Each arm of a drone ends in a tube that must be held between the two plates of the centre frame.

Datum: the tube's axis, with x = 0 at the inner end of the joint and x outward.

- The plates' inner faces lie 22.5 mm above and below the axis and reach x = 60; they are 48 mm wide here.
- Each plate has four M4 clearance holes, at x = 6 and 54, y = ±18. Screws stand 6.5 mm out of them.
- Tube: 38 mm outside, 36 mm inside. It starts at x = 3 and is glued in.
- A 4 x 45 mm spring pin crosses it level at x = 54, to fix its angle.
- Rotor thrust: 65 N upward at x = 683.
- Three leads, up to 4 mm thick, enter the tube from x = 0.
- Light weight matters. 600 a year.

The thrust bends the joint, so the tube is held at two places far apart: a 12 mm ring at each end of a 60 mm block. The outer ring then takes about 65 x 675 / 46.5 = 0.94 kN. Between the rings the block is milled out from all four sides, and four corner bars remain.

It is milled from 6061-T6, 48 x 45 mm in section, so that both plates bear on flat faces. M4 threads 9 mm deep are tapped straight into the rings.

The bore is 38.2 mm, for a 0.1 mm glue gap. At the inner end it narrows to 33 mm over 3 mm, which stops the tube and still passes the leads. The pin's hole goes through the outer ring.

CAD program (CadQuery, mm):

```python
"""Root block. A cage between the plates; the stub tube is bonded into its two rings and pinned in the outer one."""

import cadquery as cq

PITCH = {2.5: 0.45, 3: 0.5, 4: 0.7, 5: 0.8, 6: 1}
GLUE = 0.2
LEAD_IN = 0.5
PLATE_GAP = 45
PLATE_IN = PLATE_GAP / 2
ROOT_R, ROOT_L, ROOT_W, ROOT_RING, ROOT_FLOOR, ROOT_MOUTH = 117, 60, 48, 12, 3, 33
ROOT_WINDOW, ROOT_WINDOW_R, ROOT_SCREW_Y, ROOT_TAP = 31, 5, 18, 9
ROOT_SCREWS = [(x, y) for x in (ROOT_RING / 2, ROOT_L - ROOT_RING / 2) for y in (-ROOT_SCREW_Y, ROOT_SCREW_Y)]
TUBE_D = 38
TUBE_BORE = TUBE_D + GLUE
STUB_PIN_D = 4
STUB_PIN_R = (ROOT_R + ROOT_L - ROOT_RING / 2, 282)

bore = (
    cq.Workplane("XZ")
    .polyline([(0, 0), (0, ROOT_MOUTH / 2 + LEAD_IN), (LEAD_IN, ROOT_MOUTH / 2), (ROOT_FLOOR, ROOT_MOUTH / 2),
               (ROOT_FLOOR, TUBE_BORE / 2), (ROOT_L - LEAD_IN, TUBE_BORE / 2), (ROOT_L, TUBE_BORE / 2 + LEAD_IN),
               (ROOT_L, 0)])
    .close()
    .revolve(360, (0, 0, 0), (1, 0, 0))
)
block = cq.Workplane("XY").box(ROOT_L, ROOT_W, PLATE_GAP, centered=(False, True, True)).cut(bore)

for plane, width in (("XY", ROOT_WINDOW + ROOT_W - PLATE_GAP), ("XZ", ROOT_WINDOW)):
    window = cq.Sketch().rect(ROOT_L - 2 * ROOT_RING, width).vertices().fillet(ROOT_WINDOW_R)
    block = block.cut(
        cq.Workplane(plane, origin=(ROOT_L / 2, 0, 0)).placeSketch(window).extrude(ROOT_W, both=True)
    )

screws = (
    cq.Workplane("XY", origin=(0, 0, PLATE_IN))
    .pushPoints(ROOT_SCREWS)
    .circle(4 / 2)
    .extrude(-ROOT_TAP)
    .pushPoints(ROOT_SCREWS)
    .circle((4 - PITCH[4]) / 2)
    .extrude(-(ROOT_TAP + 1.5))
)
block = block.cut(screws).cut(screws.mirror("XY"))

pin = (
    cq.Workplane("XZ", origin=(STUB_PIN_R[0] - ROOT_R, 0, 0))
    .circle(STUB_PIN_D / 2)
    .extrude(ROOT_W, both=True)
)
result = block.cut(pin)
```
